Small solenoids trip and close our breaker, and each needs an iron frame that carries the flux round its coil and holds it. Measure along the coil's axis from the outer end of its fixed core.

- Fixed core: 10 mm, from 0 to 12, held by the frame.
- Bobbin: from 2.6 to 39.4, flanges 22 in diameter.
- Moving core: 9.8 mm, enters from the far end and stops 9 short of the fixed one.
- Mounting face: 16 mm from the axis. The sheet there is 3 thick for M3 × 5 screws, or 4 thick for M3 × 8, with two 3.4 holes at 28, 7 to each side of the axis. The screws must not reach the coil.
- Room: 30 wide, 45 long.

5000 ampere-turns in short pulses; at least 12 N of pull, but for one that strikes by a spring. Four in a breaker: 80,000 a year.

A U bent from one strip closes the magnetic path on three sides and leaves the fourth open, through which the wound bobbin slips in. I use DC01, a soft steel that carries flux well and folds easily, 2.5 thick and 24 wide.

Across the 9 mm gap 5000 ampere-turns give about 0.7 T, which pulls with 15 N. The core's 75 mm² pass that flux to the strip's 60 mm², where it is 0.87 T, well short of saturation.

Over its legs the yoke is 42 long, so the 36.8 bobbin has 0.2 mm of play between them. Both legs have a 10 mm hole, reamed in line after folding: one takes the fixed core as a press fit, and the other lets the moving core slide with 0.2 mm of play.

Two M3 threads are cut in the base. The M3 × 5 screws enter it by 2 mm of its 2.5. The M3 × 8 pass 1.5 mm through it and end 12 mm from the axis, clear of the coil.

The model, in build123d:

```python
"""Coil yoke. The coil's pieces lie along Z, from the yoke's front face."""

from math import atan2, cos, degrees, dist, radians, sin
from build123d import *

ADD, CUT = Mode.ADD, Mode.SUBTRACT
SIDES = (-1, 1)
RIGHT = (1, 0, 0)
REAR = (0, 1, 0)
UP = (0, 0, 1)
O = (0, 0)


def polar(centre, radius, angle):
    return centre[0] + radius * cos(radians(angle)), centre[1] + radius * sin(radians(angle))


def bearing(start, end):
    return degrees(atan2(end[1] - start[1], end[0] - start[0]))


SHEET = 3
FRAME_TOP = 274
COIL_Z = 293
COIL_L = 42
COIL_SCREW_X = 7
YOKE_T = 2.5
COIL_BASE = COIL_Z - FRAME_TOP - SHEET
COIL_SCREW_Z = 28


def outline(*corners):
    """A polygon; a corner's third number is its radius."""
    with BuildSketch() as sketch:
        Polygon(*[c[:2] for c in corners], align=None)
        for radius in sorted({c[2] for c in corners if len(c) > 2}):
            fillet([v for v in sketch.vertices() if any(c[2:] == (radius,) and dist(c[:2], (v.X, v.Y)) < 1e-6 for c in corners)], radius)
    return sketch.sketch


def disc(centre, diameter):
    with BuildSketch() as sketch:
        with Locations(centre):
            Circle(diameter / 2)
    return sketch.sketch


def bent(thickness, radius, *path):
    """The section of a strip that is bent along this middle line, with that inside radius."""
    left, right = [], []
    for k, point in enumerate(path):
        before = bearing(path[k - 1], point) if k else bearing(point, path[1])
        turn = (bearing(point, path[k + 1]) - before + 180) % 360 - 180 if 0 < k < len(path) - 1 else 0
        for s, edge in ((1, left), (-1, right)):
            corner = polar(point, thickness / 2 / cos(radians(turn / 2)), before + turn / 2 + s * 90)
            edge.append((*corner, radius + thickness * (s * turn < 0)) if turn else corner)
    return outline(*left, *right[::-1])


def prism(sketches, axis, start, end, mode=ADD, draft=0, blend=0):
    """Extrudes a sketch, or a list of them, along an axis; with draft it narrows toward the end, and blend rounds that end's edges.
    Across X a sketch is (y, z), across Y (x, z), across Z (x, y)."""
    plane = {"X": Plane.YZ, "Y": Plane.XZ, "Z": Plane.XY}[axis].offset(-start if axis == "Y" else start)
    way = Vector({"X": RIGHT, "Y": REAR, "Z": UP}[axis]) * (end - start)
    solids = [Solid.extrude(plane * sketch.face(), way) for sketch in (sketches if isinstance(sketches, list) else [sketches])]
    if draft:
        neutral = Plane(plane.origin, z_dir=way)
        solids = [s.draft([f for f in s.faces() if abs(f.normal_at().dot(neutral.z_dir)) < 0.5], neutral, draft) for s in solids]
    if blend:
        solids = [s.fillet(blend, s.faces().sort_by(Axis(plane.origin, way))[-1].edges()) for s in solids]
    add(solids, mode=mode)


def holes(centres, diameter, axis, start, end):
    prism([disc(centre, diameter) for centre in centres], axis, start, end, CUT)


t = YOKE_T
base = t / 2 - COIL_BASE
with BuildPart() as part:
    prism(bent(t, 2, (12, t / 2), (base, t / 2), (base, COIL_L - t / 2), (12, COIL_L - t / 2)), "X", -12, 12)
    holes([O], 10, "Z", 0, COIL_L)
    holes([(s * COIL_SCREW_X, COIL_SCREW_Z) for s in SIDES], 3, "Y", base - t, base + t)

result = part.part
```
